Background: a thermal camera on a drone looks out through a germanium window, which is costly and scratches. We need the ring that holds this window in the camera's front.

Datum: the camera's front face, z outward, on the lens axis.
- Case: a 36.3 mm round opening in a 1.6 mm wall.
- Window: 30 mm in diameter, 2 mm thick, put in from the front.
- The lens barrel, 30 mm in diameter, ends at z = -2 and mustn't be touched.
- Leave at least 25 mm clear for the lens.
- The front face is flat for 25 mm below the axis and 26 mm above it; another window begins 29 mm to one side.
- The camera may be set down on its face, and flies in damp and dust.
- Yearly need: 100.

The window needs a true seat and protection in front, and both are round, so I turn the ring from 6061 bar and anodise it black.

A 35.9 mm spigot, 1.5 mm long, centres it in the case's opening with 0.2 mm for glue all round. It stops 0.5 mm short of the lens barrel. The 27 mm bore leaves more than the 25 mm that the lens needs, and a ledge 1.5 mm wide for the window to rest on.

The window lies in a 30.1 mm seat from z = 0 to 2. Nothing in front holds it, so it is glued in all round, which also keeps out damp and dust. The ring continues to z = 5, so the glass is 3 mm behind the rim and doesn't touch a flat surface when the camera is set down. In front of the glass the bore widens to 39 mm, which keeps the rim away from the edge of the picture.

At 45 mm across, the flange stays on the flat face and 6.5 mm clear of the neighbouring window.

CAD program (CadQuery, mm):

```python
"""Lens bezel."""

import cadquery as cq

# (diameter, z) along the turned surfaces
BEZEL_OUT = [(35.9, -1.5), (35.9, 0), (45, 0), (45, 5)]
BEZEL_IN = [(27, -1.5), (27, 0), (30.1, 0), (30.1, 2), (39, 4), (39, 5)]

section = [(d / 2, z) for d, z in BEZEL_OUT + BEZEL_IN[::-1]]

bezel = (
    cq.Workplane("XZ")
    .polyline(section)
    .close()
    .revolve(360, (0, 0, 0), (0, 1, 0))
)

# outer rims
bezel = bezel.faces("<Z").edges(cq.selectors.RadiusNthSelector(-1)).chamfer(0.3)
bezel = bezel.faces(">Z").edges(cq.selectors.RadiusNthSelector(-1)).chamfer(1)

result = bezel
```
